Inside a robot's base, a 1.7 kg servo motor hangs with its shaft up and drives a belt. We need the piece that joins it to the casting. With the shaft as datum and x pointing away from the driven pulley, the motor has a 60 mm square flange, a 50 mm pilot 3 mm high, and four clearance holes for M4 on a 70 mm circle at 45° to x; its screws come from below. Above it are two cast bridges, each 18 mm wide, centred at y = ±42 mm and running from x = 7 to 67 mm. Each has two 8 mm holes, at x = 23 and 40 mm, for M5 screws driven from above; the slack in these holes sets the belt. The motor's peak torque is 3.8 N m, and the belt pulls sideways with about 220 N at that peak. Build rate is 500 robots a year.

Both sets of screws arrive with only their heads in reach, the motor's from below and the bridges' from above. The piece between them therefore carries all the threads, and no nut has to be held inside the base.

It is a flat plate, laser-cut from 5 mm mild steel, tapped and zinc-plated. In steel, 5 mm gives the M5 one diameter of thread and the M4 one and a quarter, enough for this load; aluminium would want a thicker plate.

The outline is 86 x 102 mm, shifted 7 mm away from the driven pulley, so that it covers the motor's flange and reaches under both bridges. A 50.2 mm hole takes the pilot. Four M4 threads match the motor and four M5 threads the bridges, with at least 6.5 mm of metal outside the M5. The plate needs no slots, because the bridges' wide holes already let it slide.

The part in CadQuery (millimetres):

```python
"""Trunk motor plate."""

import math
import cadquery as cq

# the motor
PILOT = 50
PCD = 70
SCREW = 4

# the belt
PITCH = 5
TEETH = 76
DRIVEN = 44
DRIVING = 22


def centres(pitch, teeth, driven, driving):
    r1, r2, c = driven * pitch / math.tau, driving * pitch / math.tau, teeth * pitch / 2
    for _ in range(30):
        a = math.asin((r1 - r2) / c)
        c = (teeth * pitch - math.pi * (r1 + r2) - 2 * a * (r1 - r2)) / (2 * math.cos(a))
    return c


TRUNK_CLAMPS = 137.5  # from the driven pulley's axis; the motor's plate hangs under two bridges, on screws driven from above
thickness = 5

plate = (
    cq.Workplane("XY", origin=(7, 0, 0))
    .box(86, 102, thickness, centered=(True, True, False))
    .edges("|Z").fillet(8)
    .faces(">Z").workplane(origin=(0, 0, 0))
    .hole(PILOT + 0.2)
    .faces(">Z").workplane(origin=(0, 0, 0))
    .polarArray(PCD / 2, 45, 360, 4)
    .hole(SCREW)
    .faces(">Z").workplane(origin=(TRUNK_CLAMPS - centres(PITCH, TEETH, DRIVEN, DRIVING), 0, 0))
    .rarray(17, 84, 2, 2)
    .hole(5)
)

result = plate
```
